A ball waits in a robot's feed lane until it's fired, and this part holds it back, then swings 85 degrees rearward to let it go. Datum: the swing axis, which runs left to right, and the robot's middle.

On the right a servo horn, 30 mm across, faces inward 103.5 mm from the middle. It has M4 threads on a 16 mm square and a 5.7 mm screw head standing 1.65 mm proud at its centre. On the left is a 4 mm plate, inner face at 115 mm, with an 8.8 mm hole. The ball is 122 to 131 mm across, its centre within 7 mm of the axis fore and aft, and pushes upward with up to 11 N. Swinging back, the part must clear a tongue 24 mm wide, whose rear face is 64 mm behind the axis and whose top is 19 mm above it. The turntable that it swings inside limits it to 80 mm from the axis. One a year.

A flap would load the servo with the whole push. I arch a half hoop over the ball, centred on the swing axis, so the push runs through the pivots and the servo holds at most 11 N x 7 mm = 0.08 N m. As it opens, the crown rubs over the ball: at a friction of 0.3 that adds 0.3 x 11 N x 69.5 mm = 0.23 N m, still little for a 2 N m servo.

The inner radius is 69.5 mm: 4 mm round the largest ball, and 5.5 mm behind the tongue when open. On its way there it passes the tongue's top corners with 1.7 mm to spare. The section is 8 x 5 mm. With the ends free to move and tilt, the crown carries at most 5.5 N x 117 mm (the reach to the middle of the left plate) = 0.64 N m, or 19 MPa, which PA12 stands easily. Powder printing makes hoop, bars and flange in one piece without supports.

The right bar ends in a 30 mm flange with two screw holes and a recess for the servo's screw head. The left one ends in an 8 mm pin. The push draws the hoop's ends together, so the pin reaches 1 mm past the plate and has a pilot hole for a screw and a wide washer, which stop it slipping out.

CAD program (CadQuery, mm):

```python
"""Gate."""

import cadquery as cq

SIDES = (1, -1)  # left, right

M4_CLEAR = 4.5
TAPPING_L = 13
TAPPING_PILOT = 3.1
PATTERN = 16  # goBILDA pattern: four M4 on a 16 mm square
PLATE_T = 4
INTAKE_Y = 115  # inside of the intake plates
INTAKE_OUT_Y = INTAKE_Y + PLATE_T
LANE_FLOAT = 2  # half of it is the play between the left plate and the washer
GATE_R = 69.5
GATE_W = 8
GATE_T = 5
GATE_BAR = 12
GATE_PIN = 8
GATE_PIN_END = INTAKE_OUT_Y + LANE_FLOAT / 2  # the push draws the hoop's ends together, so a washer holds the pin behind the left plate
SERVO_EAR_T = 2.5
SERVO_TIP = 15.4
SERVO_SOCKET = 3.4
HORN_D, HORN_T, HORN_SCREWS, GATE_FLANGE_T = 30, 6, [(s * PATTERN / 2, s * PATTERN / 2) for s in SIDES], 4
SERVO_Y = INTAKE_OUT_Y + SERVO_EAR_T
HORN_Y = SERVO_Y - SERVO_TIP + SERVO_SOCKET - HORN_T  # the face that carries the gate


def make_gate():
    """Turns about z; the hoop's crown points to +x, the servo is at -z."""
    shoulder = INTAKE_Y - 1.5
    outer = GATE_R + GATE_T
    gate = (
        cq.Workplane("XZ")
        .moveTo(0, -outer)
        .threePointArc((outer, 0), (0, outer))
        .lineTo(0, GATE_R)
        .threePointArc((GATE_R, 0), (0, -GATE_R))
        .close()
        .extrude(GATE_W / 2, both=True)
    )
    for start, end in ((GATE_R, shoulder), (-HORN_Y, -GATE_R)):
        gate = gate.union(cq.Workplane(origin=(0, 0, start)).circle(GATE_BAR / 2).extrude(end - start))

    flange = cq.Workplane(origin=(0, 0, -HORN_Y)).circle(HORN_D / 2).extrude(GATE_FLANGE_T)
    head = cq.Workplane(origin=(0, 0, -HORN_Y)).circle(3.2).extrude(2.2)  # room for the head of the servo's screw
    screws = (
        cq.Workplane(origin=(0, 0, -HORN_Y))
        .pushPoints(HORN_SCREWS)
        .circle(M4_CLEAR / 2)
        .extrude(GATE_FLANGE_T)
    )
    gate = gate.union(flange).cut(head).cut(screws)

    pin = (
        cq.Workplane(origin=(0, 0, shoulder))
        .circle(GATE_PIN / 2)
        .extrude(GATE_PIN_END - shoulder)
        .faces(">Z")
        .edges()
        .chamfer(0.6)
    )
    pilot = cq.Workplane(origin=(0, 0, GATE_PIN_END)).circle(TAPPING_PILOT / 2).extrude(-(TAPPING_L + 1))
    return gate.union(pin).cut(pilot)


result = make_gate()
```
